Design the lid for the top of a robot's forearm. The top is a flat, milled face, 52 mm wide and 130 long. Measured back from the wrist's axis it runs from 103 to 233 mm.

There are two openings in it, both centred across the width. One is a service hatch from 116 to 164, 32 wide, which only our technicians open. The other is a well from 173 to 225, 42 wide, where the renter plugs in the gripper's cable and two air hoses from above, perhaps every day. The air fittings in the well end 1 mm below the face and the cable's socket 8 mm below it, and the well has its own sealed floor and drain.

The lid carries nothing, but it gets knocked, and sleeves and cartons slide over it. Dry halls, 300 a year, and no money for a mould.

Nobody should need a tool to plug in a gripper, so the lid closes the hatch and stays open over the well. The opening is 48 x 38 mm and overhangs the well's edge by 2 mm all round, which hides the milled edge.

I sinter it from PA12 powder and paint it. That needs no mould, is tough enough for knocks, and lets me shape it freely. The lid rises from 3.5 mm at its rear end to about 8.5 mm over the hatch, with sloping sides and rounded long edges, so that things slide off sideways. Upright, sharp-edged ends would still catch things that slide along the arm: the front one would be a step of 8 mm to a sleeve or carton that comes from the wrist, and the rear one a step of 3.5 mm. So the top edge is rounded right across, to 6 mm at the front and to 2 mm at the rear, which leaves only about 2 mm upright at the foot of each end. The front screw heads stay 2 mm below the rounded edge.

Over the hatch it is hollowed 5.5 mm deep, which leaves a roof of nearly 3 mm. Five M3 screws hold it: one behind the well, two between the openings and two at the front. Their heads sit in 6.5 mm counterbores, on 2 mm of material. Four are sunk, so that nothing catches on them; at the rear the lid is too low for that, and the fifth head stands about 1 mm proud.

The model, in FreeCAD:

```python
"""Forearm lid."""

import math

import FreeCAD as App
import Part
from FreeCAD import Vector

CLEAR = {2.5: 2.9, 3: 3.4, 4: 4.5, 5: 5.5, 6: 6.6, 8: 9, 10: 11}  # ISO 273, medium


def clear(at, spots, m, depth, head, sunk):
    """Clearance holes along z. "at" is the seat of a counterbore that is cleared "sunk" high."""
    cutters = []
    for x, y in spots:
        hole = Part.makeCylinder(CLEAR[m] / 2, depth, Vector(x, y, at - depth))
        cutters.append(hole.fuse(Part.makeCylinder(head / 2, sunk, Vector(x, y, at))))
    return cutters


LID_ROWS, LID_WALL = [(-233, 48, 3.5), (-205, 51, 5.5), (-170, 52, 8), (-135, 52, 8.5), (-103, 52, 8)], 2  # x, width, height
LID_ROUNDS = [(-233, 3.6, 2, 1), (-103, 8.1, 6, -1)]  # of the ends' top edges: x, top, radius, way inward; the top is 0.1 above the end, as the lid rises from there
LID_HOLLOW = 5.5  # over the window
LID_SCREWS = [(-228.5, 0), (-170, 19), (-109, 19), (-109, -19), (-170, -19)]
LID_WINDOW = (-164, -116, -16, 16)
WELL = (-225, -173, -21, 21)
WELL_CORNER = 4.2
LID_OVERHANG = 2


def section(x, width, height):
    """An end view at that x: a trapezoid with 65 degree sides and rounded top corners."""
    slope, r = math.radians(65), height / 2
    yc = width / 2 - height / math.tan(slope) - r * math.tan(slope / 2)
    zc = height - r

    def on_round(side, angle):
        return Vector(x, side * (yc + r * math.sin(angle)), zc + r * math.cos(angle))

    left, right = Vector(x, -width / 2, 0), Vector(x, width / 2, 0)
    return Part.Wire([
        Part.LineSegment(left, right).toShape(),
        Part.LineSegment(right, on_round(1, slope)).toShape(),
        Part.Arc(on_round(1, slope), on_round(1, slope / 2), on_round(1, 0)).toShape(),
        Part.LineSegment(on_round(1, 0), on_round(-1, 0)).toShape(),
        Part.Arc(on_round(-1, 0), on_round(-1, slope / 2), on_round(-1, slope)).toShape(),
        Part.LineSegment(on_round(-1, slope), left).toShape(),
    ])


def slab(a, b, x0, x1, y0, y1, radius):
    """A block from a to b along Z with the edges along that axis rounded."""
    block = Part.makeBox(x1 - x0, y1 - y0, b - a, Vector(x0, y0, a))
    upright = [e for e in block.Edges if e.BoundBox.ZLength > (b - a) / 2]
    return block.makeFillet(radius, upright)


LID_HOLES = clear(LID_WALL, LID_SCREWS, 3, LID_WALL + 1, 6.5, 9)

lid = Part.makeLoft([section(*row) for row in LID_ROWS], True, False, False, 8)

# what the rounds take off both ends, right across
for x, top, r, inward in LID_ROUNDS:
    waste = Part.makeBox(2 * r, 60, 2 * r, Vector(x - r, -30, top - r))
    waste = waste.cut(Part.makeCylinder(r, 60, Vector(x + inward * r, -30, top - r), Vector(0, 1, 0)))
    lid = lid.cut(waste)

lid = lid.cut(slab(-1, LID_HOLLOW, *LID_WINDOW, 8))
lid = lid.cut(slab(-1, 2 * LID_HOLLOW, *[edge + s * LID_OVERHANG for edge, s in zip(WELL, (1, -1, 1, -1))], WELL_CORNER))  # open over the tool's socket and air unions
for hole in LID_HOLES:
    lid = lid.cut(hole)

result = lid
Part.show(result)
```
